On a turning polishing pad, a round holder of 105 mm, 37 mm high with its wafer, needs a loose surround that keeps it in place, spins with it and dresses the pad at about the wafer's own pressure, 3.1 kPa. Two idle rollers with 34 mm tyres hold this surround against up to 30 N of drag: their axles are 116 mm apart, each must stand 80.75 mm from the holder's centre, and the tyres touch at 22 to 30 mm above the pad, as the user sets them. A second station's centre comes as near as 136 mm, slurry of silica at pH 10 has to reach the wafer, and each of the 120 machines built a year takes two, so 240 are needed.

The rollers fix the outside diameter: 2 × (80.75 − 17) = 127.5 mm, which also keeps two rings about 8 mm apart. The bore of 106 mm gives the holder 0.5 mm all round, so it turns freely but cannot wander.

Weight alone presses the ring on the pad. At 32 mm high in 316 stainless it weighs 1.0 kg, and 9.8 N on about 3,015 mm² of working face is 3.25 kPa, close to the wafer's pressure. The same height keeps the tyres on its straight side at every setting, and leaves 5 mm of the holder standing out to be gripped.

Sixteen slots, 3 mm wide and 3 mm high, cross the underside and let slurry through to the wafer. The round edges are chamfered by 0.5 mm, so they do not cut the pad. The slots' 32 straight edges on the working face would scrape the pad as the ring turns if they were left sharp, so they are chamfered by 0.3 mm before the face is lapped. This opens each slot to 3.6 mm at the pad.

The ring is turned from hollow bar, which saves boring out the middle, then slotted, and its working face is lapped flat. Stainless steel withstands the slurry.

CAD program (FreeCAD, mm):

```python
"""Conditioning ring."""

import FreeCAD as App
import Part
from FreeCAD import Vector

RING_D, RING_BORE, RING_H, RING_SLOTS, RING_SLOT = 127.5, 106, 32, 16, (3, 3)
SLOT_CHAMFER = 0.3  # on the slots' edges at the working face, which would scrape the pad

ring = Part.makeCylinder(RING_D / 2, RING_H).cut(Part.makeCylinder(RING_BORE / 2, RING_H))
ring = ring.makeChamfer(0.5, [e for e in ring.Edges if isinstance(e.Curve, Part.Circle)])

# slurry passes through these
length = RING_D - RING_BORE + 4
width, height = RING_SLOT
start, side, mouth = RING_BORE / 2 - length / 2, width / 2, width / 2 + SLOT_CHAMFER
outline = [
    (-mouth, 0), (mouth, 0), (side, SLOT_CHAMFER), (side, height),
    (-side, height), (-side, SLOT_CHAMFER), (-mouth, 0),
]
section = Part.Face(Part.makePolygon([Vector(start, y, z) for y, z in outline]))
slot = section.extrude(Vector(length, 0, 0))
slots = [
    slot.rotated(Vector(0, 0, 0), Vector(0, 0, 1), i * 360 / RING_SLOTS)
    for i in range(RING_SLOTS)
]

result = ring.cut(slots)
Part.show(result)
```
